The long edges of a 6,000 mm router table show the ends of its plates and cross strips, and need a cover that takes knocks from boards being slid on. Plates and strips end flush and are 30 mm high. The eleven strips are 14 wide; measured from the table's middle they stand at 0, ±585, ±1,170, ±1,755, ±2,340 and ±2,993, each with an M5 thread 14 deep in its end, at half height. Steel bearers under the table reach 5 mm beyond this edge. The cutter passes 5 mm above the table, so nothing may rise over its top. Two are needed per machine, 80 a year.

A flat bar does this job: 6063-T6, 30 x 5, sawn to 6,000 and drilled. Its height equals the table's, so it closes the whole edge without rising into the cutter's path. At 5 mm thick its face ends flush with the bearers below, and only the screws' button heads stand out, by 2.75 mm.

One length avoids a joint along the edge. Eleven 5.5 holes follow the strips' threads. The widest gap between screws is 653 mm, at the ends, but the bar lies against the plates all the way, so a knock presses it onto them instead of bending it between screws. The end holes stand 7 mm from the bar's ends, which still leaves room for a button head 9.5 across. Aluminium needs no paint here.

The model, in FreeCAD:

```python
"""Table trim, laid on its inner face: x runs along the table from its middle, y up from half height, z outward from the plates."""

import FreeCAD as App
import Part
from FreeCAD import Vector

CLEAR = {3: 3.2, 4: 4.5, 5: 5.5, 6: 6.6, 8: 9, 10: 11, 12: 13.5}
TABLE_L = 6000
TABLE_T = 30
BAY, STRIP_W, TRIM_T = 585, 14, 5
STRIPS_X = [(STRIP_W - TABLE_L) / 2, *[k * BAY for k in range(-4, 5)], (TABLE_L - STRIP_W) / 2]

trim = Part.makeBox(TABLE_L, TABLE_T, TRIM_T, Vector(-TABLE_L / 2, -TABLE_T / 2, 0))
holes = [Part.makeCylinder(CLEAR[5] / 2, TRIM_T, Vector(x, 0, 0)) for x in STRIPS_X]
trim = trim.cut(holes)

result = trim
Part.show(result)
```
